The lid of an underwater drone's dry hull must keep out water at 10 bar and be easy to spot at the surface; it is lifted off for service, and 150 are needed a year. With z = 0 at its sealing face, it rests on an O-ring groove between 245 and 254.6 mm across, and a clamp ring of 251 mm bore presses on its edge from above, with a recess there of 260 mm across and 5 mm deep. A water tunnel 55 mm across stands on the axis, with a lip 62 mm across whose underside lies at z = 96 mm, a rim on the hull, 230 mm across, stands up inside the lid to z = 8 mm, and the contents reach 105 mm from the axis at z = 25 mm and 97 mm at z = 56 mm.

Under outside pressure a thin cap can buckle before it crushes. With a 160 mm crown radius and a 7 mm wall, the plain crown sees 1 × 160 / 14 = 11 MPa. The ideal buckling pressure is about 5.7 MPa, against 1 MPa at depth. A 5 mm wall would have half of that. Real caps buckle well below the ideal, so it needs a pressure test.

A 68 mm knuckle and a nearly upright wall with 3° of draft clear the contents and let the sheet leave its tool. Polycarbonate is tough enough for knocks. Forming thins the sheet unevenly, so it starts thick, and the outside and both flange faces are then turned.

The flange is 259 mm across and 5 mm thick, to fit the ring's recess. The 1.5 mm fillet at the wall's foot stays inside the ring's bore. The tunnel's seat leaves at least 5.5 mm of wall, where the hole can raise the stress to 160 / 5.5 = 29 MPa. The outside is painted yellow.

CAD program (CadQuery, mm):

```python
"""Dome."""

import math
import cadquery as cq

HULL_D = 278
CROWN_R, KNUCKLE_R, KNUCKLE_AT, DOME_DRAFT = 160, 68, (55.3, 13.5), 3
DOME_WALL, FLANGE_D, FLANGE_T, DOME_FILLET = 7, 259, 5, 1.5    # formed thick, then turned to these sizes
TUNNEL_HOLE_D = 55.2
TUNNEL_SEAT = 96
TUNNEL_SEAT_D = 62.4


def polar(r, angle, centre):
    return centre[0] + r * math.cos(math.radians(angle)), centre[1] + r * math.sin(math.radians(angle))


def dome_outline(inset, flange_z, flange_r, blend, bottom):
    """All that lies under the dome's skin, moved inward by inset: crown, knuckle, drafted wall and flange."""
    crown_z = KNUCKLE_AT[1] - math.sqrt((CROWN_R - KNUCKLE_R) ** 2 - KNUCKLE_AT[0] ** 2)
    meet = math.degrees(math.atan2(KNUCKLE_AT[1] - crown_z, KNUCKLE_AT[0]))
    crown_mid = polar(CROWN_R - inset, (90 + meet) / 2, (0, crown_z))
    upper, knuckle_mid, lower = (
        polar(KNUCKLE_R - inset, a, KNUCKLE_AT) for a in (meet, (meet + DOME_DRAFT) / 2, DOME_DRAFT)
    )
    apex = (0, crown_z + CROWN_R - inset)
    foot = (lower[0] + (lower[1] - flange_z) * math.tan(math.radians(DOME_DRAFT)), flange_z)
    # the blend starts and ends this far from the foot
    setback = blend * math.tan(math.radians((90 - DOME_DRAFT) / 2))
    return (
        cq.Workplane("XZ")
        .moveTo(*apex)
        .threePointArc(crown_mid, upper)
        .threePointArc(knuckle_mid, lower)
        .lineTo(*polar(setback, 90 + DOME_DRAFT, foot))
        .tangentArcPoint((foot[0] + setback, flange_z), relative=False)
        .lineTo(flange_r, flange_z)
        .lineTo(flange_r, bottom)
        .lineTo(0, bottom)
        .close()
    )


def dome_room():
    """The inside of the dome, on the forming tool's base plate."""
    outline = dome_outline(DOME_WALL, FLANGE_T - DOME_WALL, HULL_D / 2, DOME_WALL + 0.5, -12)
    return outline.revolve(360, (0, 0, 0), (0, 1, 0))


result = (
    dome_outline(0, FLANGE_T, FLANGE_D / 2, DOME_FILLET, 0)
    .revolve(360, (0, 0, 0), (0, 1, 0))
    .cut(dome_room())
    .copyWorkplane(cq.Workplane("XY", origin=(0, 0, TUNNEL_SEAT + DOME_WALL)))
    .pushPoints([(0, 0)])
    .cboreHole(TUNNEL_HOLE_D, TUNNEL_SEAT_D, DOME_WALL)
)
```
